The front half of a drawout breaker is bolted to its rear panel through two posts, one at each side; that makes 600 a year. Sizes for the right side, in mm: x from the breaker's middle, y forward from the panel's rear face, z from the floor. The left side mirrors them.

The post stands against the panel at y = 6. M12 bolts come through from behind at x = 320, z = 150 and 345, and reach 16.5 beyond that face. Outboard, the post joins a side plate whose inner face is x = 335 and whose rear edge runs from z = 48 to 356. Inboard, the pole's insulating base reaches x = 297. On the right only, a cable bush of 16 passes through at x = 320, z = 250.

When the breaker is racked out, the cell's arm pulls the side plate forward with up to 2.5 kN at z = 255.

The side plate is too thin on edge to take an M12 thread, so the post is there to give the bolts some metal. I saw it from S235 flat bar, 30 x 20, to a length of 312, and weld it along the side plate.

At 20 thick it takes the whole 16.5 of bolt, and the end stays inside. The upper bolt carries most of the pull: 2500 x (255 - 150) / 195 = 1350 N. But the side plate, 6 thick, pulls 18 outboard of the bolts, and the post heels on its inner edge, 15 inboard of them. That makes 1350 x (18 + 15) / 15 = 2970 N in the bolt, or 35 MPa on an M12 thread's 84 mm², still far below the yield of any steel bolt.

The 30 width puts the bolts on the post's centre line and leaves 8 to the pole's base. Because the holes are central, one part fits either side; on the left the 16 cable hole simply stays empty.

The threads are tapped after welding, which keeps them round and free of spatter. The post is then painted with the frame, with its threads plugged and its rear face masked: the front half is earthed to the panel through this joint, so it must meet metal to metal.

CAD program (build123d, mm):

```python
"""Side post, from the middle of its rear face's lower edge, which stands at x = 320, y = 6, z = 48 in the breaker."""

from build123d import *

PANEL_Z = 345
TIE_PITCH = 195
TIE_ZS = (PANEL_Z - TIE_PITCH, PANEL_Z, PANEL_Z + TIE_PITCH)
HARNESS_Z = 250
HARNESS_HOLE = 16
POST_W, POST_T, POST_FOOT, POST_TOP = 30, 20, 48, 360
FRONT = (0, 1, 0)
ON_BASE = (Align.CENTER, Align.CENTER, Align.MIN)


def facing(at, way):
    """A place whose z axis points that way."""
    way = Vector(way).normalized()
    across = Vector(0, 1, 0) if abs(way.X) > 0.9 else Vector(1, 0, 0)
    return Plane(at, x_dir=across - way * across.dot(way), z_dir=way).location


def drill(places, way, d, depth):
    with Locations(*[facing(at, way) for at in places]):
        Cylinder(d / 2, depth, align=ON_BASE, mode=Mode.SUBTRACT)


with BuildPart() as post:
    Box(POST_W, POST_T, POST_TOP - POST_FOOT, align=(Align.CENTER, Align.MIN, Align.MIN))
    drill([(0, 0, z - POST_FOOT) for z in TIE_ZS[:2]], FRONT, 12, POST_T)
    drill([(0, 0, HARNESS_Z - POST_FOOT)], FRONT, HARNESS_HOLE, POST_T)

result = post.part
```
